Please design the cap for a pool cleaner's wheel, 240,000 a year. It is seen, stands in the sun, and also keeps the ball bearing in the wheel.

Heights are from the tire's face on the side away from the cap, toward the cap. The bearing's outer race, 30 mm outside and 23.2 mm inside, ends at 18.5 mm. The wheel's face is at 22 mm near the middle and falls to 20 mm at a radius of 79 mm.

The wheel has three windows, from 18.6 to 23.9 mm radius and 9.6 mm wide. Behind the outer edge of each is a ledge at 13.8 mm, from 23.47 mm radius outward.

A clip with a 29 mm head holds the wheel on its axle, and stands still while the wheel turns. The underside of the head is at 26 mm and its domed top at 28.8 mm, and an owner must be able to prise it out with a screwdriver. The worst push of the bearing against the cap is 100 N.

The cap has a look to give and 100 N to hold. ASA keeps its colour in the sun. I make it a domed cross with four arms, 152 mm across, with 2 mm walls and a crown at 28.5 mm.

A tube in the middle ends at 18.6 mm and stands over the bearing's outer race alone, so the inner race stays free. Three legs, 8 mm wide, go through the windows. Their 0.6 mm barbs catch under the ledges with 0.3 mm of play. The ledges begin 0.07 mm outside the legs, so 0.53 mm of each barb bears. At 100 N that is 100 / (3 × 8 × 0.53) = 8 MPa.

A round recess takes the clip's head nearly flush, so nothing snags it. From its edge a ramp 5 mm wide runs outward, down which a screwdriver slides under the head. A pad beneath the ramp keeps the wall closed. The dome lies in the cavity, and three slides in the mould free the barbs.

The part in build123d (millimetres):

```python
"""Hubcap. Its middle tube keeps the bearing in the wheel; three barbed legs hold it on."""

import math
from build123d import *

DRAFT = 0.6
PLAY = 0.3
END_PLAY = 0.45
BARB = 0.6
DISC_TOP = 22
HUB_BORE_R = 13
WHEEL_BEARING_W = 22
WHEEL_BEARING_FROM = -3.5
WHEEL_BEARING_TO = WHEEL_BEARING_FROM + WHEEL_BEARING_W
CAP_R, CAP_TIP_W, CAP_NECK_R, CAP_WALL = 76, 37, 42, 2
CAP_FLOOR, CAP_EDGE, CAP_CROWN, CAP_RING_R, CAP_DISH_R, PRY_SLOT_R, PRY_SLOT_W = DISC_TOP + 0.05, 24.6, 28.5, 29.5, 21, 25, 5
CAP_LEGS, CAP_LEG_R, CAP_LEG_W, CAP_CATCH = 3, 23.4, 8, 13.5
CLIP_HEAD_R = 14.5
CLIP_SEAT = 26
XZ = Plane(origin=(0, 0, 0), x_dir=(1, 0, 0), z_dir=(0, -1, 0))
CUT = Mode.SUBTRACT


def polar(r, degrees, centre=(0, 0)):
    return centre[0] + r * math.cos(math.radians(degrees)), centre[1] + r * math.sin(math.radians(degrees))


def loop(*points, heights=None):
    """A closed wire through (x, y); (x, y, r) is a corner rounded to r, and ("via", x, y) lies on an arc."""
    spot = lambda k: Vector(*points[k % len(points)][:2], heights[k % len(points)] if heights else 0)
    path = []
    for k, p in enumerate(points):
        if p[0] == "via":
            path.append((Vector(*p[1:]), True))
        elif len(p) == 3 and p[2]:
            here = spot(k)
            back, on = ((spot(k + way) - here).normalized() for way in (-1, 1))
            half = math.acos(back.dot(on)) / 2
            crown = here + (back + on).normalized() * (p[2] / math.sin(half) - p[2])
            path += [(here + back * (p[2] / math.tan(half)), False), (crown, True), (here + on * (p[2] / math.tan(half)), False)]
        else:
            path.append((spot(k), False))
    edges = []
    for k, (start, via) in enumerate(path):
        (step, bent), (after, _) = path[(k + 1) % len(path)], path[(k + 2) % len(path)]
        if not via:
            edges.append(Edge.make_three_point_arc(start, step, after) if bent else Edge.make_line(start, step))
    return Wire(edges)


def outline(*points):
    face = Face(loop(*points))
    return face if face.normal_at().Z > 0 else -face


def turned(shape, degrees):
    return shape.rotate(Axis.Z, degrees)


def prism(sketch, plane, start, end, draft=DRAFT):
    """The sketch, laid on the plane at start and drawn to end; its walls lean in by the draft on the way."""
    way, solids = Vector(0, 0, end - start), []
    for face in sketch.faces():
        solid = Solid.extrude(face, way)
        if draft:
            solid = solid.draft([f for f in solid.faces() if abs(f.normal_at().Z) < 0.5], Plane((0, 0, 0), z_dir=way), draft)
        solids.append(solid.transform_shape(plane.offset(start).reverse_transform))
    return solids[0] if len(solids) == 1 else Compound(solids)


def profile(*points):
    """A half section through points (r, z), to be revolved about Z."""
    return outline(*points).transform_shape(XZ.reverse_transform)


def spun(*points, axis=Axis.Z):
    """A body of revolution about Z from points (r, z), or about X from points (x, r)."""
    return Solid.revolve(profile(*points), 360, axis)


def hubcap_cross(inset, z):
    tip, half = CAP_R - inset, CAP_TIP_W / 2 - inset
    corner = math.sqrt(tip**2 - half**2)
    arm = ((corner, -half, 3), (tip + 0.7, 0, 60), (corner, half, 3), (*polar(CAP_NECK_R - 1.25 * inset, 45), 6))
    return loop(*((*polar(math.hypot(x, y), math.degrees(math.atan2(y, x)) + 90 * k), r) for k in range(4) for x, y, r in arm)).translate((0, 0, z))


def hubcap_skin(wall=0.0):
    """The four-armed cross under its dome, or with a wall the room inside it."""
    reach, rise = CAP_R + 4, CAP_CROWN - CAP_EDGE
    sphere = (CAP_R**2 + rise**2) / 2 / rise
    rim, half_way, middle = ((r, CAP_CROWN - wall - sphere + math.sqrt(sphere**2 - r**2)) for r in (reach, reach / 2, 5))
    sides = Solid.make_loft([hubcap_cross(1.2 * wall, CAP_FLOOR - wall / 20), hubcap_cross(1.2 * wall + 4.4, CAP_FLOOR + 6.6)], ruled=True)
    return sides & turned(spun((5, CAP_FLOOR - 1), (reach, CAP_FLOOR - 1), rim, ("via", *half_way), middle), 45)


def pry_slot(wall=0.0):
    """The ramp down which a screwdriver slides under the clip's head, or with a wall the pad beneath it."""
    inner, floor = HUB_BORE_R + 0.5, CLIP_SEAT - 2 * PLAY - wall + 0.1
    ramp = outline((inner, floor), (CLIP_HEAD_R + 1, floor), (PRY_SLOT_R, CAP_CROWN - 0.3 - wall), (PRY_SLOT_R, CAP_CROWN + 1), (inner, CAP_CROWN + 1))
    return turned(prism(ramp, XZ, -PRY_SLOT_W / 2 - wall, PRY_SLOT_W / 2 + wall, 0), 45)


seat_r, tube, under_seat, r = CLIP_HEAD_R + END_PLAY, WHEEL_BEARING_TO + 0.1, CLIP_SEAT - 1.8, CAP_LEG_R
leg = outline((r - 1.5, CAP_CROWN - 1.5), (r - 1.3, CAP_CATCH - 2.5), (r - 0.3, CAP_CATCH - 2.5), (r + BARB, CAP_CATCH - 0.4), (r + BARB, CAP_CATCH),
              (r, CAP_CATCH), (r, CAP_FLOOR), (r + 1, CAP_FLOOR), (r + 1.1, CAP_CROWN - 1.5))
with BuildPart() as cap:
    add(hubcap_skin())
    add(hubcap_skin(CAP_WALL), mode=CUT)
    revolve(profile((HUB_BORE_R - 0.1, tube), (HUB_BORE_R + 1.7, tube), (HUB_BORE_R + 1.8, under_seat), (seat_r + CAP_WALL, under_seat),
                    (seat_r + CAP_WALL + 0.1, CAP_CROWN - 1), (HUB_BORE_R - 0.2, CAP_CROWN - 1)), Axis.Z)
    add(pry_slot(CAP_WALL - 0.5) & hubcap_skin(CAP_WALL / 2))
    revolve(profile((0, CLIP_SEAT - PLAY), (seat_r, CLIP_SEAT - PLAY), (seat_r + 0.1, CAP_CROWN + 1), (0, CAP_CROWN + 1)), Axis.Z, mode=CUT)
    revolve(profile((CAP_RING_R - 0.6, CAP_CROWN), (CAP_RING_R, CAP_CROWN - 1.1), (CAP_RING_R + 0.6, CAP_CROWN)), Axis.Z, mode=CUT)
    revolve(profile((0, CAP_CROWN - 1), (seat_r - 0.5, CAP_CROWN - 1), (CAP_DISH_R + 1, CAP_CROWN - 0.2), (0, CAP_CROWN + 1)), Axis.Z, mode=CUT)
    add(pry_slot(), mode=CUT)
    with PolarLocations(0, CAP_LEGS):
        add(prism(leg, XZ, -CAP_LEG_W / 2, CAP_LEG_W / 2, 0))

result = cap.part
```
